Holds two live blades and a circuit board above a coil until resin is moulded round them all.

- Datum: the top line of the steel shell, 44 mm across, at the middle of its window. The window is 20 mm along the shell and 11.8 mm across.
- Blades, 0.8 x 6.3 mm, stand upright 9 mm to each side along the shell. Their lower ends are 1.5 mm above the datum.
- The board's underside is 5 mm above the datum.
- Two sleeved leads, 0.9 mm across, rise from the winding 5.5 mm to each side of the middle and must find holes of 0.7 mm in the board.
- An earth tail passes 5.1 mm off the centre line; keep clear of it.
- It must insulate at 24 V, and bear lead-free soldering close above and then hot resin.
- 20,000 a year.

Soldering heat and hot resin call for a plastic that stays stiff: PPS with 40% glass, injection moulded.

The base is a bridge, 21.4 mm long and 8.7 mm wide. It stands on the steel just beyond each end of the window and clears the earth tail by 0.75 mm. Two lugs reach 0.8 mm below the datum and locate it lengthwise with 0.3 mm of play.

At each end a pocket rises to 5 mm. Its slot is 0.06 mm tight on the blade both ways, so the blade stays put until it is soldered. The slot's floor is at 1.5 mm and sets the blade's height. The pocket tops carry the board.

Each lug has a 1.3 mm hole with a funnel below. A lead threaded from underneath comes up under its pad, so the board can be lowered over both tails. The pockets have 0.6° of draft.

CAD program (FreeCAD, mm):

```python
"""Terminal holder. Bridges the shell's window and stands on the steel. Its pockets hold the live blades and carry the driver board.
Its lugs locate it in the window, and their funnels lead the winding's ends to their pads."""

import math

import FreeCAD as App
import Part
from FreeCAD import Vector

DRAFT = 0.6
LEAD_IN = 0.5
LEAD_ANGLE = 30
COIL_D = 44
COIL_L = 49.5
WINDOW_L = 20
BLADE_W = 6.3
BLADE_T = 0.8
BLADE_R = 9
HOLDER_W = 8.7
HOLDER_T = 1.5
POCKET_L = 3.4
POCKET_H = 5
POCKET_TIGHT = 0.06
LUG_L, LUG_W, LUG_H, LUG_PLAY, LEAD_HOLE, LEAD_AT = 6.5, 4, 0.8, 0.3, 1.3, 5.5


def rounded_rectangle(length, width, radius, center):
    x, y = length / 2, width / 2
    edges = []
    for sx, sy, start in ((1, 1, 0), (-1, 1, 90), (-1, -1, 180), (1, -1, 270)):
        middle = center + Vector(sx * (x - radius), sy * (y - radius), 0)
        points = []
        for angle in (start, start + 45, start + 90):
            a = math.radians(angle)
            points.append(middle + Vector(radius * math.cos(a), radius * math.sin(a), 0))
        edges.append(Part.Arc(*points).toShape())
        if start % 180 == 0:
            end = center + Vector(-sx * (x - radius), sy * y, 0)
        else:
            end = center + Vector(sx * x, -sy * (y - radius), 0)
        edges.append(Part.LineSegment(points[2], end).toShape())
    return Part.Wire(edges)


plate = Part.Face(rounded_rectangle(2 * BLADE_R + POCKET_L, HOLDER_W, 0.5, Vector(0, 0, -HOLDER_T)))
plate = plate.extrude(Vector(0, 0, 2 * HOLDER_T))
coil = Part.makeCylinder(COIL_D / 2, COIL_L, Vector(0, 0, -COIL_L / 2))
coil.rotate(Vector(0, 0, 0), Vector(0, 1, 0), 90)
coil.translate(Vector(0, 0, -COIL_D / 2))
plate = plate.cut(coil)

inset = (POCKET_H - HOLDER_T) * math.tan(math.radians(DRAFT))
blade_l, blade_w = BLADE_T - POCKET_TIGHT, BLADE_W - POCKET_TIGHT
lug_at = (WINDOW_L - LUG_PLAY - LUG_L) / 2
funnel_h = LEAD_IN / math.tan(math.radians(LEAD_ANGLE))

added = []
removed = []
for side in (-1, 1):
    x = side * BLADE_R
    bottom = rounded_rectangle(POCKET_L, HOLDER_W, 0.5, Vector(x, 0, HOLDER_T))
    top = rounded_rectangle(POCKET_L - 2 * inset, HOLDER_W - 2 * inset, 0.5 - inset, Vector(x, 0, POCKET_H))
    added.append(Part.makeLoft([bottom, top], True, True))
    removed.append(Part.makeBox(blade_l, blade_w, POCKET_H, Vector(x - blade_l / 2, -blade_w / 2, HOLDER_T)))

    x = side * lug_at
    added.append(Part.makeBox(LUG_L, LUG_W, HOLDER_T + LUG_H, Vector(x - LUG_L / 2, -LUG_W / 2, -LUG_H)))

    lead = Vector(side * LEAD_AT, 0, -LUG_H)
    removed.append(Part.makeCylinder(LEAD_HOLE / 2, LUG_H + POCKET_H, lead))
    removed.append(Part.makeCone(LEAD_HOLE / 2 + LEAD_IN, LEAD_HOLE / 2, funnel_h, lead))

holder = plate.multiFuse(added).removeSplitter()
for tool in removed:
    holder = holder.cut(tool)

result = holder.removeSplitter()
Part.show(result)
```
